This part carries the telescopic column of a mobile X-ray unit and houses the lower end of its lift. x and y are from the column's axis, heights from the turntable below.

1. Turntable: M10 threads at (±40, ±72). A rotor flange with its screws, 96 x 24, stands up to 7 high in the middle.
2. The column is a hollow profile, 106 x 78 inside with 6 mm walls, its long side along x. It brings 350 N m about y.
3. The lift's ball screw stands at x = -26 in a 12 x 32 x 15.9 bearing, which must hold 3.2 kN both ways.
4. Its motor, 57 across, stands beside it at x = 22, inside the profile: pilot 26, four M5 threads on a 44 circle.
5. Two gears, 51 across, join them below bearing and motor.
6. Two 7 mm cables pass up into the profile.
7. Quantity: 150 a year.

Bearing, motor and profile must line up, so one block of 6061 holds all three, milled in two set-ups on a five-axis mill, which also reaches the threads in its sides.

A 12 thick flange, 130 x 176, takes the M10 bolts. Above it a plug of 105.6 x 77.6 fills the profile and rises to 68. Eight M6 threads in its sides hold the profile; the 350 N m load each screw with about 350 / (8 x 0.043) = 1.0 kN.

The gears run in a pocket open from below, 41 high, which also clears the rotor flange. The rear gear's teeth reach x = -51.5 and the profile's wall stands at -53, so the pocket runs out through the back of the plug. It ends at x = -56, 4.5 behind the teeth and under the middle of the profile's wall, which covers its edge. Run on to x = -62, 3 behind the profile's outer face, it would leave a slit of 3 x 46 open in the flange, where cleaning fluid that runs down the column gets in to the gears and the rotor.

The 27 thick deck above carries the bearing in a seat 10 deep. The lift's load presses on its ledge with 3,200 / 188 = 17 MPa. The bearing stands 5.9 proud, for a cap on two M5 threads that holds it the other way. Two 12.5 holes at y = ±30.5 pass the cables along the pocket's edges.

CAD program (build123d, mm):

```python
"""Foot."""

import math
from functools import cache
from build123d import *

MOTOR_PCD = 44
FOOT_T = 12
FOOT_H = 68
DECK_T = 27
FOOT_BOLTS = [(x, y) for x in (-40, 40) for y in (-72, 72)]
FOOT_SCREWS, CABLE_HOLES = [(x, z) for x in (-40, 40) for z in (24, 56)], [(-3, -30.5), (-3, 30.5)]
WALL = 6
FIXED = (59, 45, 8)
LIFT_X = -26
LIFT_MODULE = 1.5
LIFT_TEETH = 32
MOTOR_X = LIFT_X + LIFT_MODULE * LIFT_TEETH
THRUST_BEARING = (12, 32, 15.9)
THRUST_SEAT = 10
BEARING_CAP_Y = 25
PASSAGE_D = 28
PILOT_D = 26.04
CLEAR = {3: 3.4, 4: 4.5, 5: 5.5, 6: 6.6, 8: 9, 10: 11, 12: 13.5}
CUT = Mode.SUBTRACT


def bend(before, here, after, r):
    """Start, middle and end of the arc that rounds a corner."""
    a, b = (before - here).normalized(), (after - here).normalized()
    half = math.radians(a.get_angle(b)) / 2
    return here + a * r / math.tan(half), here + (a + b).normalized() * r * (1 / math.sin(half) - 1), here + b * r / math.tan(half)


def chain(arcs):
    """Arcs and the straights between them."""
    edges = []
    for (p, m, q), (n, _, _) in zip(arcs, arcs[1:]):
        if (p - q).length > 1e-6:
            edges.append(Edge.make_three_point_arc(p, m, q))
        if (q - n).length > 1e-6:
            edges.append(Edge.make_line(q, n))
    return Wire(edges)


def outline(corners, wall=0):
    """A face through corners (u, v) or (u, v, radius). With a wall, a clockwise outline's outer radii shrink and its inner ones grow."""
    points, arcs = [Vector(c[:2]) for c in corners], []
    for k, c in enumerate(corners):
        before, here, after = points[k - 1], points[k], points[(k + 1) % len(points)]
        outer = (before - here).cross(after - here).Z > 0
        arcs.append(bend(before, here, after, c[2] + (-wall if outer else wall) if len(c) > 2 and c[2] else 0))
    face = Face(chain(arcs + arcs[:1]))
    return face if face.normal_at().Z > 0 else -face


def rect(length, width, r=0, at=(0, 0)):
    return [(at[0] + i * length / 2, at[1] + j * width / 2, r) for i, j in ((-1, -1), (-1, 1), (1, 1), (1, -1))]


def circle(pcd, count, first=0):
    return [(pcd / 2 * math.cos(a := math.radians(first + 360 * k / count)), pcd / 2 * math.sin(a)) for k in range(count)]


def level(z, up=1):
    """The plane at height z; looking down, u stays x and v is -y."""
    return Plane((0, 0, z), (1, 0, 0), (0, 0, up))


def both_flanks(y, points):
    """Places on both sides, y from the middle, at points (x, z), looking outward."""
    return [Plane((x, s * y, z), (1, 0, 0), (0, s, 0)).location for s in (-1, 1) for x, z in points]


def spots(plane, points):
    return [(plane.location if isinstance(plane, Plane) else plane) * Pos(p[0], p[1]) for p in points]


def prism(shape, start, stop, plane=Plane.XY, mode=Mode.ADD):
    """Extrudes an outline or a face from start to stop along the plane's normal."""
    extrude(plane.offset(start) * (outline(shape) if isinstance(shape, list) else shape), stop - start, dir=plane.z_dir, mode=mode)


def drill(places, d, depth, sink=0, counterbore=None):
    """Holes into the face at each place; sink is a 90 degree countersink's diameter, counterbore is (diameter, depth)."""
    top = (Align.CENTER, Align.CENTER, Align.MAX)
    with Locations(*places):
        Cylinder(d / 2, depth, align=top, mode=CUT)
        if sink:
            Cone(d / 2, sink / 2, (sink - d) / 2, align=top, mode=CUT)
        if counterbore:
            Cylinder(counterbore[0] / 2, counterbore[1], align=top, mode=CUT)


def bearing_seat(places, outside, width):
    """An N7 seat with a lead-in."""
    drill(places, outside - 0.02, width, sink=outside + 0.98)


def lead_in(builder, axis, which):
    chamfer(builder.edges().group_by(axis)[which], 1)


def plug(size):
    return rect(2 * (size[0] - WALL) - 0.4, 2 * (size[1] - WALL) - 0.4, size[2] - WALL + 1)


GEAR_POCKET, MOTOR_HOLES = rect(106, 54, 12, (-3, 0)), [(MOTOR_X + x, y) for x, y in circle(MOTOR_PCD, 4, 45)]  # the pocket's back lies under the profile's wall
BEARING_CAP_SCREWS = [(0, -BEARING_CAP_Y), (0, BEARING_CAP_Y)]


@cache
def make_foot():
    with BuildPart() as foot:
        prism(rect(130, 176, 30), 0, FOOT_T)
        prism(plug(FIXED), FOOT_T, FOOT_H)
        lead_in(foot, Axis.Z, -1)
        prism(GEAR_POCKET, 0, FOOT_H - DECK_T, mode=CUT)
        top, roof = level(FOOT_H), level(FOOT_H - DECK_T, -1)
        drill(spots(top, [(LIFT_X, 0)]), PASSAGE_D, DECK_T)
        drill(spots(top, [(MOTOR_X, 0)]), PILOT_D, DECK_T)
        bearing_seat(spots(top, [(LIFT_X, 0)]), THRUST_BEARING[1], THRUST_SEAT)
        drill(spots(Pos(LIFT_X, 0, FOOT_H), BEARING_CAP_SCREWS), 5, 17)
        drill(spots(roof, MOTOR_HOLES), CLEAR[5], DECK_T)
        drill(spots(top, CABLE_HOLES), 12.5, FOOT_H)
        drill(spots(level(FOOT_T), FOOT_BOLTS), CLEAR[10], FOOT_T)
        drill(both_flanks(FIXED[1] - WALL - 0.2, FOOT_SCREWS), 6, 13)
    return foot.part


result = make_foot()
```
